Where a 13 mm floating cable leaves the roof of an underwater robot, this part must keep it from kinking. The cable passes a 19 mm hole; a clamp that grips the part bears on the roof's underside, 3.5 mm below its outer face, and reaches down to 30 mm below that face. The cable comes up through the hole and must leave about 50 degrees off the hole's axis. It tugs and swings through every run, and the owner may draw the robot up by it with some 6 N. Chlorinated water and sun. 20,000 are needed a year.

It has to flex with the cable for years in sun and chlorine, so it is EPDM, pressed in a split mould with a core pin from each end. I mould it with a 53 degree bend of 46 mm radius, about 3.5 times the cable's diameter, so the cable isn't forced round at the hole.

The bent part tapers from 24 to under 20 mm. Eight pairs of 1.6 mm slots, crosswise in turn, let it give in every direction. A 30 mm flange covers the hole from outside.

Inside, a 17.8 mm tail runs down along the cable for the clamp to squeeze. Its wall is only about 2.2 mm, so the squeeze reaches the cable. A bead just below the clamp stops the tail from slipping up through it.

The model, in build123d:

```python
"""Strain relief."""

import math
from functools import cache
from build123d import *

DRAFT, RIB_DRAFT = 1.0, 0.6
CABLE_D = 13
RELIEF_HOLE = 19
RELIEF_TAIL = 33
TAIL_D = 17.8
CLAMP_TOP = -3.5
CLAMP_END = -30
FRONT = Plane.XZ
PLAN = Plane.XY
CUT = Mode.SUBTRACT


def slope(degrees):
    return math.tan(math.radians(degrees))


def sketch(corners, plane=PLAN, at=0.0):
    """A face through corners (u, v) or (u, v, radius), on the plane moved by at."""
    points, ends, edges = [Vector(c[0], c[1]) for c in corners], [], []
    for k, (corner, point) in enumerate(zip(corners, points)):
        radius = corner[2] if len(corner) > 2 else 0
        back, on = (points[k - 1] - point).normalized(), (points[(k + 1) % len(points)] - point).normalized()
        half = math.acos(max(-1, min(1, back.dot(on)))) / 2
        if radius:
            run = radius / math.tan(half)
            ends.append((point + back * run, point + (back + on).normalized() * radius * (1 / math.sin(half) - 1), point + on * run))
        else:
            ends.append((point,))
    for here, there in zip(ends, ends[1:] + ends[:1]):
        if len(here) == 3:
            edges.append(Edge.make_three_point_arc(*here))
        if (there[0] - here[-1]).length > 1e-4:
            edges.append(Edge.make_line(here[-1], there[0]))
    return Face(Wire(edges)).moved(plane.offset(at).location)


def inset(corners, gap):
    """The same corners, gap further inside."""
    points, out = [Vector(c[0], c[1]) for c in corners], []
    hand = math.copysign(1, sum(a.cross(b).Z for a, b in zip(points, points[1:] + points[:1])))
    for k, (corner, point) in enumerate(zip(corners, points)):
        a, b = (point - points[k - 1]).normalized(), (points[(k + 1) % len(points)] - point).normalized()
        moved = point + Vector(-a.Y - b.Y, a.X + b.X) * (hand * gap / (1 + a.dot(b)))
        radius = corner[2] if len(corner) > 2 else 0
        out.append((moved.X, moved.Y, radius and max(radius - gap * hand * math.copysign(1, a.cross(b).Z), 0.3)))
    return out


def span(u0, u1, v0, v1, radius=0):
    return [(u0, v0, radius), (u1, v0, radius), (u1, v1, radius), (u0, v1, radius)]


def drafted(corners, plane, start, end, draft=DRAFT):
    """Two sketches for a loft: the outline at start, and the same drawn in by the draft at end."""
    return [sketch(corners, plane, start), sketch(inset(corners, abs(end - start) * slope(draft)), plane, end)]


def prism(corners, plane, start, end, draft=DRAFT):
    if not draft:
        return Solid.extrude(sketch(corners, plane, start), plane.z_dir * (end - start))
    return Solid.make_loft([face.outer_wire() for face in drafted(corners, plane, start, end, draft)], ruled=True)


def peg(d, plane, u, v, start, end, draft=RIB_DRAFT):
    """A boss or core pin, d across at start and drawn in toward end."""
    base = Plane(plane.from_local_coords((u, v, start)), x_dir=plane.x_dir, z_dir=plane.z_dir * math.copysign(1, end - start))
    length = abs(end - start)
    return Solid.make_cone(d / 2, d / 2 - length * slope(draft), length, base) if draft else Solid.make_cylinder(d / 2, length, base)


def ring_of(shape, count, axis=Axis.X, start=0):
    return [shape.rotate(axis, start + 360 * k / count) for k in range(count)]


RELIEF_BEND, RELIEF_ANGLE = 46, 53


def relief_section(degrees):
    """The place across the strain relief so far round its bend."""
    return Location((-RELIEF_BEND, 0, 2.5), (0, -degrees, 0)) * Pos(RELIEF_BEND, 0, 0)


def relief_bore(gap=0.0):
    """The bend and the straight run of the cable's way."""
    bend = Solid.revolve(Face(Wire.make_circle(CABLE_D / 2 + 0.1 + gap, Plane((0, 0, 2.5)))), RELIEF_ANGLE + 2, Axis((-RELIEF_BEND, 0, 2.5), (0, -1, 0)))
    return [bend, peg(CABLE_D + 0.3 + 2 * gap, PLAN, 0, 0, -RELIEF_TAIL - 30, 3, 0)]


@cache
def make_strain_relief():
    with BuildPart() as relief:
        steps = [(RELIEF_ANGLE + 1) * k / 4 - 1 for k in range(5)]
        loft([Face(Wire.make_circle(12 - 2.2 * a / RELIEF_ANGLE)).moved(relief_section(a)) for a in steps])
        for k in range(8):  # slots, crosswise in turn
            slot = prism(span(-16, 16, 3, 16), PLAN, -0.8, 0.8, 0)
            add([side.moved(relief_section(4.5 + 5.2 * k)) for side in ring_of(slot, 2, Axis.Z, 90 * (k % 2))], mode=CUT)
        # Flange; neck, tail and end bead for the cable clamp
        tail, neck = TAIL_D / 2, RELIEF_HOLE / 2 + 0.15
        revolve(sketch([(0, -RELIEF_TAIL), (tail, -RELIEF_TAIL), (tail + 1, CLAMP_END - 1.4), (tail + 1, CLAMP_END - 0.2), (tail, CLAMP_END - 0.2), (tail, CLAMP_TOP), (neck, CLAMP_TOP + 0.8),
                        (neck, 0), (15, 0), (15, 2.5, 1.5), (0, 2.5)], FRONT), Axis.Z)
        add(relief_bore(), mode=CUT)
    return relief.part


result = make_strain_relief()
```
